A prosthetic fingertip is built as two halves that meet on its mid-plane, because a spring and a link have to go in between. This part is the half toward the little finger. The datum is the middle joint's axle, with x along the finger and y toward the palm.

- The complete root turns on a 3 mm axle in a fork 12.4 mm wide.
- A 2.5 mm thick link runs on the mid-plane, on a 2.5 mm pin at (4, 5.5). The other half grips that pin.
- A torsion spring sits round the axle, centred on the mid-plane: 8.2 mm outside, 8.3 mm long. Its bore closes to 6.5 mm in a fist.
- A silicone pad covers the palm side of the tip.
- Worst load: 100 N on the pad, 37.6 mm from the axle. The link's line passes 4.6 mm from the axle.
- Length up to 55 mm, with the look of a slightly bent finger.
- The halves must come apart for repair. 300 a year.

The outside is a free-form finger and the inside is full of pockets, so it is sintered in PA12, then smoothed and lacquered. The axle and pin holes are sized in a jig.

The root reaches 6 mm from the mid-plane. A pocket that reaches 4.5 mm from the axle holds the spring and leaves about 1.7 mm of side wall. A 5.8 mm hub in the pocket is the spring's arbor, and stays free when the coil closes to 6.5 mm. It sits 0.4 mm toward the finger's back, which holds the coil away from the link.

The pad load pulls the link with 100 × 37.6 / 4.6 = 817 N. The pin bears over 4.55 mm in each half, so the nylon sees 817 / (2 × 4.55 × 2.5) = 36 MPa, against about 48. The edge of the axle hole may yield first, which I accept for an overload. The pin's hole here is 2.55 mm, a free fit, so the halves separate.

Three tapping screws enter from this side, with sunk heads. The tip has a fixed 20° bend, and two grooves under the pad's seat button it in.

The part in CadQuery (millimetres):

```python
"""Distal cap."""

import math
import cadquery as cq

PLAY = 0.05
MIDDLE = 24
TIP_BEND = 20
AXLE_D = 3
LINK_ON_DISTAL = (4, 5.5)
DISTAL_PIN_D = 2.5
ROOT_WIDTH, ROOT_R, LINK_ROOM, PAD_START, PAD_SEAT, HALF_SCREW_SEAT = 12, 4.6, 1.45, 4, 0.8, -2
CREASE_WIDTH, CREASE_DEPTH, SCOOP_START, SCOOP_FLOOR = 1, 0.35, 9.5, 5.3
BEAD_D = 3
BEAD_DEPTH = 1.15
BEAD_WIDTH = 6
PAD_BEADS = (8.4, 13.1)
COIL_R = 3.7
COIL_WIRE = 0.8
COIL_PITCH = 0.82
COIL_TURNS = 9
COIL_LEGS = (10, 7)
COIL_ROOM = (COIL_TURNS * COIL_PITCH + COIL_WIRE) / 2 + 0.25
COIL_POCKET = COIL_R + COIL_WIRE
ARBOR_D, ARBOR_AT = 5.8, (0, -0.4)  # the coil stays free on it in a fist; set toward the finger's back, it holds the coil away from the cross link
FAR = 150


def turned(point, angle, about=(0, 0)):
    """A point turned about the origin, then counted from `about`."""
    c, s = math.cos(math.radians(angle)), math.sin(math.radians(angle))
    return about[0] + c * point[0] - s * point[1], about[1] + s * point[0] + c * point[1]


def prism(corners, start, end):
    """A polygon of corners (a, b), or (a, b, radius) where it is rounded, extruded between two heights."""
    body = cq.Workplane("XY", origin=(0, 0, start)).polyline([corner[:2] for corner in corners]).close().extrude(end - start)
    for a, b, radius in (corner for corner in corners if len(corner) == 3):
        body = body.edges(cq.selectors.NearestToPointSelector((a, b, (start + end) / 2))).fillet(radius)
    return body


def rods(d, spots, start, end):
    """Round rods between two heights."""
    return cq.Workplane("XY", origin=(0, 0, start)).pushPoints(spots).circle(d / 2).extrude(end - start)


def skin_section(x, y0, y1, z0, z1, fullness):
    points = []
    for k in range(24):
        c, s = turned((1, 0), 15 * k)
        reach = (abs(c) ** fullness + abs(s) ** fullness) ** (-1 / fullness)
        points.append(cq.Vector(x, (y0 + y1 + (y1 - y0) * s * reach) / 2, (z0 + z1 - (z1 - z0) * c * reach) / 2))
    return cq.Wire.assembleEdges([cq.Edge.makeSpline(points, periodic=True, parameters=list(range(25)))])


def even_rows(rows, count=18):
    """Rows at even steps, on curves that pass through the given ones and never overshoot them."""
    spans = [math.hypot(b[0] - a[0], max(abs(v - u) for u, v in zip(a[1:5], b[1:5]))) for a, b in zip(rows, rows[1:])]
    rates = [[(v - u) / h for u, v in zip(a, b)] for a, b, h in zip(rows, rows[1:], spans)]
    slopes = [rates[0], *([2 * p * q / (p + q) if p * q > 0 else 0 for p, q in zip(a, b)] for a, b in zip(rates, rates[1:])), rates[-1]]
    for i in range(count):
        s, k = i * sum(spans) / (count - 1), 0
        while k < len(spans) - 1 and s > spans[k]:
            s, k = s - spans[k], k + 1
        t, h = s / spans[k], spans[k]
        ends = zip(rows[k], rows[k + 1], slopes[k], slopes[k + 1])
        yield [(1 - t) ** 2 * ((1 + 2 * t) * a + t * h * p) + t * t * ((3 - 2 * t) * b + (t - 1) * h * q) for a, b, p, q in ends]


def skin(rows, grow=0):
    """A smooth solid through the rows, grown all round (a negative size gives the room inside)."""
    rows, sections = list(even_rows(rows)), []
    for k, row in enumerate(rows):
        before, after = rows[max(k - 1, 0)], rows[min(k + 1, len(rows) - 1)]
        sides = [row[i] + (-1) ** i * grow * min(math.hypot(1, (after[i] - before[i]) / (after[0] - before[0])), 1.8) for i in range(1, 5)]
        sections.append(skin_section(row[0], *sides, row[5]))
    return cq.Workplane(obj=cq.Solid.makeLoft(sections))


def distal_rows():
    """The middle phalanx, then the tip beyond the fixed bend."""
    drop = math.tan(math.radians(TIP_BEND))
    tip = ((6, 6.2, 6.6, 2.4), (13, 5.8, 6.8, 2.4), (18.5, 4.8, 6.1, 2.3), (21.7, 3, 4, 2.1), (23, 0.6, 0.9, 2))
    return (
        (-5.5, -5.2, 10, -7, 7, 4.6),
        (6, -6, 10.2, -7.1, 7.1, 3.8),
        (MIDDLE - 5, -6.7, 6.6, -7.2, 7.2, 2.5),
        (MIDDLE + 1, -6.2, 5.8, -6.5, 6.5, 2.4),
        *[(MIDDLE + x, x * drop - high, x * drop + high, -wide, wide, fullness) for x, high, wide, fullness in tip],
    )


def on_tip(x, y):
    """A point counted along the tip, from the fixed bend."""
    return turned((x, y), TIP_BEND, (MIDDLE, 0))


# The fine groove round the fixed bend
crease = (
    cq.Workplane("XY")
    .box(CREASE_WIDTH, 24, 24, centered=(False, True, True))
    .rotate((0, 0, 0), (0, 0, 1), TIP_BEND / 2)
    .translate((MIDDLE + 1, 0, 0))
    .cut(skin(distal_rows()[:6], -CREASE_DEPTH))
)

# Flat of the middle phalanx
scoop = prism([(SCOOP_START - 1, 12), (SCOOP_START + 1.5, SCOOP_FLOOR + 0.5, 2.5), (MIDDLE - 1, SCOOP_FLOOR), (MIDDLE + 1, 12)], -FAR, FAR)
profile = prism([(-ROOT_R, -6, 5), (FAR, -20), (FAR, 20), (0, 10.2, 4), (-ROOT_R, 2, 4)], -FAR, FAR)

# Room for the ears
relief = prism([(-10, -10), (0, -10), (4.6, -3, 5), (5.2, 2.5, 5), (12, 12), (-10, 12)], -FAR, -ROOT_WIDTH / 2)

# The hub is the spring's arbor
arbor = rods(ARBOR_D, [ARBOR_AT], -FAR, FAR)
link_slot = prism([(-10, 0), (7.8, 0), (7.8, 7), (9.5, 15), (-10, 15)], -LINK_ROOM, LINK_ROOM).cut(arbor)
leg = -COIL_R - COIL_WIRE / 2
way_of_leg = [(COIL_POCKET, leg), (COIL_LEGS[1] + 0.8, leg), (COIL_LEGS[1] + 0.8, leg + 2 * COIL_WIRE), (COIL_POCKET, leg + 2 * COIL_WIRE)]
pocket = prism(
    [(-10, -10), (COIL_POCKET, -10), *way_of_leg, (COIL_POCKET, COIL_POCKET, COIL_POCKET - 0.2), (-10, COIL_POCKET)],
    -COIL_ROOM,
    COIL_ROOM,
).cut(arbor)

# The pad's seat, and the beads under it
pad_seat = prism([(*on_tip(PAD_START, PAD_SEAT), 3.5), on_tip(40, PAD_SEAT), on_tip(40, 20), on_tip(PAD_START, 20)], -FAR, FAR)
beads = rods(BEAD_D, [on_tip(along, PAD_SEAT - BEAD_DEPTH) for along in PAD_BEADS], -BEAD_WIDTH / 2, BEAD_WIDTH / 2)

# Three screws join the halves from the little finger's side
half_screws = [(11.5, -2), on_tip(4.5, -2), on_tip(17, -2)]

upper_half = cq.Workplane("XY").box(2 * FAR, 2 * FAR, FAR, centered=(True, True, False))

result = (
    skin(distal_rows())
    .cut(crease)
    .cut(scoop, clean=False)
    .intersect(profile, clean=False)
    .cut(relief, clean=False)
    .cut(link_slot, clean=False)
    .cut(pocket, clean=False)
    .cut(pad_seat, clean=False)
    .cut(beads, clean=False)
    .cut(rods(3.5, half_screws, -FAR, HALF_SCREW_SEAT), clean=False)
    .cut(rods(2.1, half_screws, -FAR, FAR), clean=False)
    # Both are drilled to size; the link's pin is free in the cap
    .cut(rods(AXLE_D + 2 * PLAY, [(0, 0)], -FAR, FAR), clean=False)
    .cut(rods(DISTAL_PIN_D + PLAY, [LINK_ON_DISTAL], -FAR, FAR), clean=False)
    .cut(upper_half)
)
```
